- In a robot joint, two flat faces turn against each other with a gap of 0.5 mm. This part shuts the gap against dust, so that little reaches the bearing's seal behind it.
- Inside, the bearing's turning ring crosses the gap; it is 50 mm across.
- Outside, one link's barrel is 90 mm across and the dust band on the other link 90.4 mm.
- One face is anodised aluminium. The other is painted aluminium, with a bearing ring and recessed screw heads.
- Turning speed: up to 180 degrees/s, both ways.
- It must not carry load or brake the joint. No lubrication, no upkeep.
- Needed: 400 a year.

The ring floats: nothing fastens it. The bearing ring passes through its 50.4 mm bore and keeps it central, with 0.2 mm of play all round. Its outside is 90.4 mm, flush with the dust band, so it closes the gap right at the edge.

The thickness is 0.38 mm in a gap of 0.5 mm. The 0.12 mm left over means that the two links never clamp it, and it can't take load from the bearing.

At 180 degrees/s its rim rubs at 0.14 m/s at most, which acetal stands dry against paint and anodising. A rubber ring would drag. I cut it by laser from acetal film, which already has the right thickness and smooth faces.

The part in build123d (millimetres):

```python
"""Large slide ring."""

import math
from dataclasses import dataclass
from build123d import *

SLIDE_RING_T = 0.38


@dataclass(frozen=True)
class Size:
    """One size of joint. Its z runs from the housing's output face to the cap; the branch lies along x."""

    name: str
    barrel: float
    centre: float  # output face to the branch's axis
    rim: tuple  # the cap's slanted rim above that axis, opposite the branch and over it
    crown: float  # the cap's top above that axis
    cap_edge: float
    cap_circle: float
    band: float
    spigot: float  # coupling under the band
    radial_screw: float
    gear: int  # strain wave set
    gear_d: float
    gear_circle: float
    gear_screws: int
    teeth_d: float
    spline_w: float
    cup_l: float
    boss_d: float
    boss_bore: float
    boss_circle: float
    boss_screw: float
    boss_screws: int
    bearing_w: float  # output bearing
    race_d: float
    flange_circle: float
    flange_screw: float
    stator_d: float  # frameless motor
    stator_bore: float
    stack: float
    rotor_bore: float
    motor_torque: float
    rated: float  # the reducer's rating, which the motor reaches at 70% efficiency
    peak: float  # the controller's limit
    speed: float
    clutch: float  # newtons of the brake's spring
    clutch_t: float  # and its strip

    r = property(lambda s: s.barrel / 2)
    plug = property(lambda s: s.band + 3)  # depth of a coupling
    throat = property(lambda s: s.spigot / 2 - 2)
    cup_z = property(lambda s: s.bearing_w + 1)
    spline_z = property(lambda s: s.cup_z + s.cup_l)
    plate_z = property(lambda s: s.spline_z + s.spline_w)
    seat_z = property(lambda s: s.plate_z + MOTOR_PLATE_T)
    front_z = property(lambda s: s.plate_z + MOTOR_PLATE_LIP + PRELOAD_H)
    rotor_z = property(lambda s: s.front_z + SHAFT_BEARING_W + 1.5)
    stack_z = property(lambda s: s.rotor_z + MAGNET_OVERHANG)
    rear_z = property(lambda s: s.stack_z + s.stack + MAGNET_OVERHANG + 1)
    winding_z = property(lambda s: s.stack_z + s.stack + WINDING + 1)
    deck_z = property(lambda s: s.rear_z + SHAFT_BEARING_W + DECK_LIP)
    board_z = property(lambda s: s.deck_z + POST_H)
    rim_z = property(lambda s: s.centre + sum(s.rim) / 2)
    slant = property(lambda s: math.degrees(math.atan((s.rim[1] - s.rim[0]) / s.barrel)))
    way_x = property(lambda s: s.r - RIM_WALL - CABLE_WAY_DEPTH)


LARGE = Size("Large", barrel=90, centre=62, rim=(11, 48), crown=51, cap_edge=5, cap_circle=72, band=8, spigot=81, radial_screw=3,
             gear=20, gear_d=70, gear_circle=62, gear_screws=12, teeth_d=50.8, spline_w=7.5, cup_l=21.3, boss_d=32, boss_bore=16, boss_circle=24, boss_screw=5, boss_screws=8,
             bearing_w=13, race_d=50, flange_circle=40, flange_screw=5, stator_d=50, stator_bore=35, stack=22, rotor_bore=26,
             motor_torque=0.65, rated=40, peak=56, speed=180, clutch=150, clutch_t=0.33)
RIM_WALL = 3
BAND_PROUD = 0.2
POST_H = 13
CABLE_WAY_DEPTH = 5.5
MOTOR_PLATE_T = 3
MOTOR_PLATE_LIP = 1
MAGNET_OVERHANG = 0.5
WINDING = 3.5
SHAFT_BEARING_W = 5
PRELOAD_H = 1
WASHER_PLAY = 0.2
DECK_LIP = 1.5  # over the rear bearing


def slide_ring_outline(s):
    """It lies captive round the output bearing's inner ring, between the flange and the housing."""
    with BuildSketch() as ring:
        Circle(s.r + BAND_PROUD)
        Circle(s.race_d / 2 + WASHER_PLAY, mode=Mode.SUBTRACT)
    return ring.sketch


s = LARGE

with BuildPart() as ring:
    extrude(slide_ring_outline(s), amount=SLIDE_RING_T)

result = ring.part
```
